Six arm tubes of an agricultural drone are clamped between two plates; this is the upper one, and three battery packs stand up through it. Measure in mm from the body's vertical axis, x along one arm, y to the tail.

- Clamps, 77 wide, sit under it every 60° from x, at radius 171 and 223, each with two M4 bolts 68 apart across the arm.
- The packs, each 85 x 200 (long side along y), stand at x = 0 and ±91 and are lifted out by hand.
- Three battery sockets, 16 x 28, come up from below at (0 and ±36, 150); M3 screws 18 before and behind each centre.
- A circuit board stands 10 above it on M3 supports at (±45, -126) and (±45, -170).
- Grommets for 12 holes: radius 152 on each arm, and (±100, -114), (-36, -115), (34, -115).
- The body leaves room to 224 from the axis between arms.
- An arm loads the plate with up to 2 kN in its plane.

One is needed per aircraft, 50 a year.

The packs decide this plate. Together they cover 267 x 200, and I open a 277 x 208 window round them. That leaves 5 mm at each side and 4 at each end for the rubber trim on its edge and for a pack swung in by hand.

What remains is a ring that must still carry the arms' 2 kN in its plane. I use 2 mm 7075-T6 and let a lobe, 82 wide and reaching to 231, cover each clamp pair. Across the outer bolts 146 mm² is left, so the stress there is 14 MPa. The ring also bends in its plane, but even several times that is far below the 500 MPa at which 7075-T6 yields. Between the arms the edge lies at 208, clear of the wall.

The socket openings are 0.6 larger than the sockets, which hang below and are screwed from above. The board's supports are pressed into 4.2 mm holes. They are self-clinching and of hardened stainless steel, because 7075-T6 is too hard for the common ones. The holes are drilled in a jig, because our laser doesn't hold that fit; it cuts everything else. Anodising follows, and only then are the supports pressed in, because its acid bath attacks steel.

The model, in CadQuery:

```python
"""Upper deck."""

import math
import cadquery as cq

ARM_ANGLES = [240, 180, 120, 60, 0, 300]  # rotors 1 to 6, clockwise from the nose (-y)
M3_CLEAR = 3.4
M4_CLEAR = 4.5
CLAMP_AT = (171, 223)
CLAMP_BOLTS = 68
DECK_T, DECK_FLAT, DECK_LOBE, DECK_LOBE_W = 2, 208, 231, 82
DECK_WINDOW = 32
SIGNAL_WAY = 152
FRONT_WAYS = [(-36, -115), (34, -115)]
SIDE_WAY = (100, -114)
COMPASS_WAY = (-100, -114)
GROMMET_HOLE = (12, 12)
STANDOFF_D = 4.2
PACK_W = 85
PACK_L = 200
PACK_PITCH = 91
TRAY_W = 2 * PACK_PITCH + PACK_W
JACK_X = (-36, 0, 36)
JACK_Y = 150
JACK_W = 16
JACK_L = 28
JACK_SCREWS = 36
BOARD_Y = -148
BOARD_HOLES = [(x, y) for x in (-45, 45) for y in (-22, 22)]


def cos(degrees):
    return math.cos(math.radians(degrees))


def polar(radius, degrees):
    return radius * cos(degrees), radius * cos(degrees - 90)


THROUGH_WAYS = [*FRONT_WAYS, SIDE_WAY, COMPASS_WAY]
SIGNAL_WAYS = [polar(SIGNAL_WAY, angle) for angle in ARM_ANGLES]


def deck_outline():
    """What both decks share: six lobes, the clamp bolts, a window over each root tube and the cable ways."""
    deck = (
        cq.Workplane("XY")
        .polygon(6, 2 * DECK_FLAT / cos(30))
        .extrude(DECK_T)
        .intersect(cq.Workplane("XY").circle(DECK_LOBE).extrude(DECK_T))
    )
    lobes = cq.Workplane("XY").rect(2 * DECK_LOBE, DECK_LOBE_W).extrude(DECK_T)
    for angle in (0, 60, 120):
        deck = deck.union(lobes.rotate((0, 0, 0), (0, 0, 1), angle))
    deck = deck.edges("|Z").fillet(5)

    window = (
        cq.Workplane("XY")
        .center(sum(CLAMP_AT) / 2, 0)
        .rect(DECK_WINDOW, DECK_WINDOW)
        .extrude(DECK_T)
        .edges("|Z")
        .fillet(8)
    )
    bolts = (
        cq.Workplane("XY")
        .pushPoints([(x, y * CLAMP_BOLTS / 2) for x in CLAMP_AT for y in (-1, 1)])
        .circle(M4_CLEAR / 2)
        .extrude(DECK_T)
    )
    root = window.union(bolts)
    for angle in ARM_ANGLES:
        deck = deck.cut(root.rotate((0, 0, 0), (0, 0, 1), angle))

    return deck.pushPoints(THROUGH_WAYS).circle(GROMMET_HOLE[0] / 2).cutBlind(DECK_T)


STANDOFFS = [(x, BOARD_Y + y) for x, y in BOARD_HOLES]
PACK_WAY = (TRAY_W + 10, PACK_L + 8, 6)

pack_way = (
    cq.Workplane("XY")
    .rect(PACK_WAY[0], PACK_WAY[1])
    .extrude(DECK_T)
    .edges("|Z")
    .fillet(PACK_WAY[2])
)
jacks = (
    cq.Workplane("XY")
    .pushPoints([(x, JACK_Y) for x in JACK_X])
    .rect(JACK_W + 0.6, JACK_L + 0.6)
    .extrude(DECK_T)
    .edges("|Z")
    .fillet(1)
)

deck = (
    deck_outline()
    .cut(pack_way)  # the packs stand through it
    .cut(jacks)
    .pushPoints(SIGNAL_WAYS)
    .circle(GROMMET_HOLE[0] / 2)
    .cutBlind(DECK_T)
    .pushPoints([(x, JACK_Y + y * JACK_SCREWS / 2) for x in JACK_X for y in (-1, 1)])
    .circle(M3_CLEAR / 2)
    .cutBlind(DECK_T)
    .pushPoints(STANDOFFS)
    .circle(STANDOFF_D / 2)
    .cutBlind(DECK_T)
)

result = deck
```
